Three motor leads, each 5 mm thick and in a row at 8 mm pitch, pass through a round-ended slot of 30 x 12 mm in a 12 mm aluminium plate that shakes at up to 72 Hz. They must not chafe on its edges. The leads end in a plug 29 x 11 mm, which has gone through the slot before this part is fitted. The place is open to rain and motor heat, and 360 are needed a year.

The leads need rubber between them and the metal over the plate's whole thickness, so the grommet is 12 mm thick. It is laser-cut from EPDM sheet, which bears weather and warmth.

The plug is far larger than a lead, so nothing can be threaded on. Each of the three holes is slit to the same long side, and the grommet is pushed over the row of leads behind the plug.

It measures 30.8 x 12.8 mm, 0.8 mm more than the slot both ways. The holes are 5.8 mm for 5 mm leads. Pressed in, the face loses about 30 mm2, a little more than the gaps and slits contain, so the rubber closes on the leads and stays put by its own squeeze. Between the holes 2.2 mm of rubber remains.

CAD program (CadQuery, mm):

```python
"""Lead grommet. Keeps the motor's three leads off the edges of the plate; slit, to go round them behind their plug."""

import cadquery as cq

SEAL_SQUEEZE = 1.6
SEAL_SLIT = 0.4
MOTOR_PLATE_T = 12  # keeps the motor's nodding above the blades' passing frequency
PHASE_PITCH = 8
PHASE_SLOT = (30, 12)
PHASE_D = 5

slits = (
    cq.Workplane("XY")
    .rarray(1, PHASE_PITCH, 1, 3)
    .box(PHASE_SLOT[1], SEAL_SLIT, MOTOR_PLATE_T, centered=(False, True, False))
)

grommet = (
    cq.Workplane("XY")
    .slot2D(*(size + SEAL_SQUEEZE / 2 for size in PHASE_SLOT), angle=90)
    .extrude(MOTOR_PLATE_T)
    .faces(">Z")
    .workplane(origin=(0, 0, 0))
    .rarray(1, PHASE_PITCH, 1, 3)
    .hole(PHASE_D + 2 * 0.4)
    .cut(slits)
)

result = grommet
```
